Springs lift the toes of an exoskeleton's foot by pushing on a tang below the ankle. This part passes their force to the tang.

Datum: ankle axis. The push acts along a line 17.5 mm below it, positive forward.

- Tang: 7.8 mm thick, 13 mm wide, with a round end of 6.5 mm radius centred on that line. Above it the strut ends in a 13 mm radius about the ankle axis.
- The contact point moves from 2.7 mm with the toes up to 13.9 mm with the toes down, sliding a little at every step.
- Two nested springs: the outer 15 mm outside with 2.4 mm wire, the inner 9.2 mm outside with 1.5 mm wire. Both must stay centred.
- The pocket is 15.4 mm wide.
- Force 245 N with the foot level, 385 N with the toes right down.
- Greased, enclosed. Needed: 100 a year.

Everything here is round and on one axis, so it is turned from bar. The tip rubs on a steel tang at every step, so I use quenched and tempered 42CrMo4.

A 15 mm disc, 2.5 mm thick, gives both springs a seat and slides in the pocket with 0.2 mm a side. Around the nose, 385 N shears it at only 8 MPa.

The nose is 6 mm across, inside the tang's 7.8 mm thickness, and 6 mm long. The length comes from the toes-up end. There the disc's face stands 8.7 mm ahead of the axis, and at the disc's upper edge the strut's round end reaches 8.3 mm. A nose half a millimetre shorter would touch.

Behind the disc a 5.8 mm guide enters the inner spring, whose bore is 6.2 mm, for 12 mm of its length. The inner spring is centred by the guide and the outer one by the pocket. Both ends have 0.5 mm chamfers, so the nose doesn't dig in and the spring slips on easily.

The part in build123d (millimetres):

```python
"""Spring plunger. The springs stand on z = 0; the nose below it rides on the tang."""

from functools import cache
from build123d import *

LEAD_IN = 0.5
PLUNGER_NOSE, PLUNGER_DISC, PLUNGER_GUIDE = (6, 6), (15, 2.5), (5.8, 12)  # diameter, length


def outline(*points):
    """A polygon; a third number rounds that corner."""
    area = sum(a[0] * b[1] - b[0] * a[1] for a, b in zip(points, points[1:] + points[:1]))
    with BuildSketch() as sketch:
        Polygon(*[p[:2] for p in points[:: 1 if area > 0 else -1]], align=None)
        for x, y, *radius in points:
            if radius and radius[0]:
                fillet(sketch.vertices().sort_by_distance((x, y, 0))[0], radius[0])
    return sketch.sketch


@cache
def turning(*profile):
    """A solid of revolution about Z from (diameter, z) pairs."""
    with BuildPart() as part:
        with BuildSketch(Plane.XZ):
            add(outline(*[(d / 2, z) for d, z in profile]))
        revolve(axis=Axis.Z)
    return part.part


(nose, reach), (disc, thick), (guide, length), c = PLUNGER_NOSE, PLUNGER_DISC, PLUNGER_GUIDE, LEAD_IN
tip = -thick - reach
with BuildPart() as plunger:
    add(turning((0, tip), (nose - 2 * c, tip), (nose, tip + c), (nose, -thick), (disc, -thick), (disc, 0), (guide, 0), (guide, length - c), (guide - 2 * c, length), (0, length)))

result = plunger.part
```
